This part is the top half of a pool cleaner's turbine chamber. It swings up with the lid so that the owner can lift the turbine out. In mm: x from the middle, y rearward, z from the floor.

- Lower half: meets it at z 104. The heads of its four screws, 6.6 across and 2.9 high, stand on that face at x ±25.5, y −17 and 68.
- Turbine: axis along x at y 37.5, z 104; paddles reach radius 39.8 and x ±15; shaft 12.8. Bearings, 19 across, at x ±24 to ±29 must be held down. Pinions, 20.5 across, at x ±38 to ±46.
- Gearbox covers: one in front of each pinion, from x ±33 outward; its rear edge is at y 26.5 at z 104 and leans 3° forward.
- Lid: screw bosses end at z 157 (x ±25.5, y −17) and z 133 (x ±25.5, y 68). Its neck has a 35.7 hole ending at z 192, for a water outlet of about 31.
- Hinge: 3 mm pins at y 89, z 119.5, held in lugs from x ±20.7 outward and reaching in to x ±1.7. Open 90°, it stops against a wall at y 82.5.
- Latch: a hook 11 wide at y −30, catching at z 106.6. It slides 4 rearward to let go.

Loads: 45 N at the latch, 60 N at the hinge. Wet; 50,000 a year.

One ABS moulding does five jobs here, which saves parts and keeps the water path in line. Walls are 2.4 mm, but 2.3 at the outlet's top, 2.1 in the columns (1.4 at their mouths) and 2 in the saddles.

The chamber's radius is 41.5 mm, 1.7 beyond the paddles, and it runs up into an outlet that fills the lid's neck. Four hollow columns reach the lid's bosses, and their screws go in from below.

A stepped saddle on each side sits 0.3 mm over the bearing and covers the pinion. Its sides flare by 20°, because the housing swings about the hinge and straight sides would catch on both.

Between the side walls, the chamber's rear wall ends at z 112 instead of 104. At z 104 its edge would pass 35.3 mm from the turbine's axis when about 40° open, 4.5 inside the paddles' reach, and at 90° it would overhang them by 3.8 mm, in the way of lifting the turbine out. At z 112 the edge passes 0.85 mm outside the paddles and stands 4.2 behind them at 90°. The side walls still reach z 104, 2.2 mm clear of the paddles' ends.

The lower half's designer is asked to raise that half's rear wall into the gap: up to z 111.8, over x ±17.2 and from y 79 to 81.4. It then has 0.2 to 0.3 mm of room at each side, and the open heel stays 1.1 behind it. Without it the chamber is open there, 35 mm wide and 8 high.

At the front a short tongue, braced by two ribs, has a slot for the latch hook. At the rear the hinge pins run in 3.3 mm bores almost the full width of the heel. The heel lands on the lower half's wall at 90°, only 16 mm from the hinge, so a careless push on the lid makes a large force there. Seven 3 mm ribs back it.

CAD program (CadQuery, mm):

```python
"""Upper turbine housing."""

import math
import cadquery as cq

WALL = 2.4
DRAFT = 1.0
SCREW_CLEAR = 3.9
NECK_TOP = 192
HINGE_Y = 89
HINGE_Z = 119.5
HINGE_PIN_D = 3
HINGE_PIN_LENGTH = 26
HEEL_HALF, HEEL_REACH, HEEL_DROP, HEEL_RIBS, HEEL_RIB = 20.3, 17.5, 6.5, 7, 3  # the heel stops the open lid 16 mm from the hinge
HINGE_LUG_X = (20.7, 27.7)
LATCH_TRAVEL = 4
HOOK_Y = -30
SPLIT_Z = 104  # the two halves meet here, in the plane of the turbine's axis
REAR_EDGE_Z = 112  # between the side walls the rear wall ends here, to clear the paddles as the lid swings
DRIVE_MODULE, TURBINE_TEETH, DRIVE_TEETH = 1.25, 14, 46
TURBINE_Y = DRIVE_MODULE * (TURBINE_TEETH + DRIVE_TEETH) / 2
CHAMBER_R, CHAMBER_HALF, THROAT_FRONT, THROAT_REAR, BORE = 41.5, 17.2, -16, 24, 31
COLUMNS = [(25.5, -17, 157), (25.5, 68, 133)]  # x, y and top of the screw columns
BEARING = (10, 19)
GEAR_ROOM = (35.2, 47.6)
HUB_HOLE = 14
HOOD_R, HOOD_FLARE, HOOD_FRONT = (BEARING[1] / 2 + 0.3, 11.6), 20, 26.5
CASE_WALL = 2.2


def slope(degrees):
    return math.tan(math.radians(degrees))


def across(axis, at):
    """The workplane across an axis: (y, z) across X, (x, y) across Z."""
    if axis == "X":
        return cq.Workplane("YZ", origin=(at, 0, 0))
    return cq.Workplane("XY", origin=(0, 0, at))


def oblong(u0, u1, v0, v1):
    return [(u0, v0), (u1, v0), (u1, v1), (u0, v1)]


def contour(plane, points, inset=0.0):
    """A closed counterclockwise outline through corners (u, v) or (u, v, radius), moved inward by inset."""
    spots = [cq.Vector(p[0], p[1]) for p in points]
    corners = []
    for k, here in enumerate(spots):
        come, go = (here - spots[k - 1]).normalized(), (spots[(k + 1) % len(spots)] - here).normalized()
        left = cq.Vector(-come.y - go.y, come.x + go.x)
        here = here + left * (inset / (1 + come.dot(go)))
        if len(points[k]) > 2:
            radius = points[k][2] - inset
            half = math.acos(come.dot(go)) / 2
            run = radius * math.tan(half)
            middle = here + (go - come).normalized() * (radius * (1 / math.cos(half) - 1))
            corners.append((here - come * run, middle, here + go * run))
        else:
            corners.append((here,))
    outline = plane.moveTo(corners[0][-1].x, corners[0][-1].y)
    for corner in corners[1:] + corners[:1]:
        outline = outline.lineTo(corner[0].x, corner[0].y)
        if len(corner) > 1:
            outline = outline.threePointArc(corner[1], corner[2])
    return outline.close()


def pad(points, axis, start, end, draft=0.0, inset=0.0):
    """An outline extruded along an axis; with draft it narrows from start to end."""
    first = contour(across(axis, start), points, inset)
    if not draft:
        return first.extrude(end - start)
    last = contour(across(axis, end), points, inset + abs(end - start) * slope(draft))
    return cq.Workplane(obj=cq.Solid.makeLoft([first.val(), last.val()], True))


def turned(profile, axis="Z", at=(0, 0)):
    """A profile of (radius, height), revolved about an axis through at."""
    solid = cq.Workplane("XZ").polyline(profile).close().revolve(360, (0, 0, 0), (0, 1, 0))
    if axis == "X":
        return solid.rotate((0, 0, 0), (0, 1, 0), 90).translate((0, at[0], at[1]))
    return solid.translate((at[0], at[1], 0))


def peg(d, start, end, axis="Z", at=(0, 0), draft=0.0):
    """A round boss or hole, d across at start; with draft it narrows toward end."""
    return turned([(0, start), (d / 2, start), (d / 2 - abs(end - start) * slope(draft), end), (0, end)], axis, at)


def pair(shape):
    """A feature and its mirror image on the other side."""
    return shape.union(shape.mirror("YZ"))


def chamber(end, wall=0.0):
    """The turbine's round chamber from the split to the height end, wall outside the water."""
    r, half = CHAMBER_R + wall, CHAMBER_HALF + wall
    drum = peg(2 * r, -30, 30, "X", (TURBINE_Y, SPLIT_Z))
    return drum.intersect(pad(oblong(-half, half, -40, 100), "Z", SPLIT_Z, end, 0.6))


def upper_passage(wall=0.0, end=NECK_TOP):
    riser = pad(
        [(-CHAMBER_HALF, THROAT_FRONT - 0.6, 2), (CHAMBER_HALF, THROAT_FRONT - 0.6, 2), (CHAMBER_HALF, THROAT_REAR), (-CHAMBER_HALF, THROAT_REAR)],
        "Z", SPLIT_Z, SPLIT_Z + CHAMBER_R - 2 + wall, 0.6, -wall,
    )
    neck = peg(BORE + 1.9 * wall - 0.1, end, SPLIT_Z + CHAMBER_R - 3, draft=-0.55)
    return chamber(170, wall).union(riser).union(neck)


def hood(wall=0.0):
    """The stepped saddle that keeps a turbine bearing in its seat and covers the pinion; its sides flare, to clear both as the lid swings."""
    steps, flare = [], math.radians(HOOD_FLARE)
    for r, (start, end) in zip(HOOD_R, ((CHAMBER_HALF + WALL + 0.05, GEAR_ROOM[0] + 1), GEAR_ROOM)):
        foot, peak = (r + wall) / math.cos(flare), (r + wall) / math.sin(flare)
        tent = [(TURBINE_Y - foot, SPLIT_Z), (TURBINE_Y + foot, SPLIT_Z), (TURBINE_Y, SPLIT_Z + peak, r + wall)]
        steps.append(pad(tent, "X", 10, 60).intersect(pad(oblong(start - 0.8 * wall, end + wall, 0, 80), "Z", SPLIT_Z, 140, 0.6)))
    return steps[0].union(steps[1])


def hood_edge():
    """What a saddle leaves to the gearbox's cover."""
    return pad([(0, SPLIT_Z), (HOOD_FRONT + 2.6, SPLIT_Z), (HOOD_FRONT + 3.4, SPLIT_Z + 16), (0, SPLIT_Z + 16)], "X", GEAR_ROOM[0] - CASE_WALL - 0.8, 60)


def heel():
    """A ribbed plate behind the hinge, which lands on the lower housing when the lid stands open."""
    under, end, pitch = HINGE_Z - HEEL_DROP, HINGE_Y + HEEL_REACH, (2 * HEEL_HALF - HEEL_RIB) / (HEEL_RIBS - 1)
    front = COLUMNS[1][1]
    root = [(front, SPLIT_Z), (HINGE_Y - 7.6, SPLIT_Z), (HINGE_Y - 7.4, under), (end, under), (end - 0.1, under + WALL)]
    rib = pad([*root, (HINGE_Y + 3.4, HINGE_Z + 0.5), (HINGE_Y + 2.6, HINGE_Z + 3.4, 4), (HINGE_Y - 4, HINGE_Z + 7.5, 8), (front + 0.5, HINGE_Z + 11)], "X", -30, 30)
    plate = pad([*root, (front + 0.5, under + WALL)], "X", -30, 30).intersect(pad(oblong(-HEEL_HALF, HEEL_HALF, 60, 120), "Z", SPLIT_Z, 135, 0.6))
    for k in range(HEEL_RIBS):
        x = (k - (HEEL_RIBS - 1) / 2) * pitch
        plate = plate.union(rib.intersect(pad(oblong(x - HEEL_RIB / 2, x + HEEL_RIB / 2, 60, 120), "Z", SPLIT_Z, 135, 0.6)))
    return plate


def hinge_bores():
    return pair(peg(HINGE_PIN_D + 0.3, HINGE_LUG_X[1] - HINGE_PIN_LENGTH - 0.1, HEEL_HALF + 1, "X", (HINGE_Y, HINGE_Z)))


top = SPLIT_Z + WALL
part = upper_passage(WALL)
for x, y, high in COLUMNS:
    part = part.union(pair(peg(12.4, SPLIT_Z, high, at=(x, y), draft=0.6)))
for (x, y, _), ahead, high in zip(COLUMNS, (2, 4), (SPLIT_Z + CHAMBER_R + 0.3, COLUMNS[1][2])):
    part = part.union(pair(pad(oblong(16.5, x - 3.2, y - ahead, y + 4), "Z", SPLIT_Z, high, 0.6)))
part = part.union(pair(hood(2).cut(hood_edge()).cut(pad(oblong(0, 60, 0, 80), "Z", SPLIT_Z, SPLIT_Z + 0.3))))
part = part.union(pad(oblong(-11, 11, HOOK_Y - 4.2, THROAT_FRONT - 1), "Z", SPLIT_Z, top))
gusset = pad([(HOOK_Y - 4.2, top), (THROAT_FRONT - 1.5, top), (THROAT_FRONT - 1.5, top + 9)], "X", 8, 12)
part = part.union(pair(gusset.intersect(pad(oblong(8.6, 10.9, -50, 0), "Z", top, top + 10, DRAFT))))
part = part.union(heel())

part = part.cut(upper_passage(0, NECK_TOP + 1))
part = part.cut(pad(oblong(-CHAMBER_HALF - 0.3, CHAMBER_HALF + 0.3, 76, HINGE_Y), "Z", SPLIT_Z - 1, REAR_EDGE_Z, 0.6))  # a gap for the lower half's rear wall, which has yet to be raised
part = part.cut(pair(hood()))
part = part.cut(peg(HUB_HOLE, -30, 30, "X", (TURBINE_Y, SPLIT_Z)))
for x, y, high in COLUMNS:
    part = part.cut(pair(turned([(0, SPLIT_Z), (4.8, SPLIT_Z), (4.1, SPLIT_Z + 1.5), (4.1 - (high - top) * slope(0.6), high - WALL), (0, high - WALL)], at=(x, y))))
    part = part.cut(pair(peg(SCREW_CLEAR, high - 5, high + 1, at=(x, y))))
part = part.cut(pad(oblong(-7, 7, HOOK_Y - 0.6, HOOK_Y + LATCH_TRAVEL + 4.6), "Z", SPLIT_Z - 1, top + 1))
part = part.cut(hinge_bores())

result = part
```
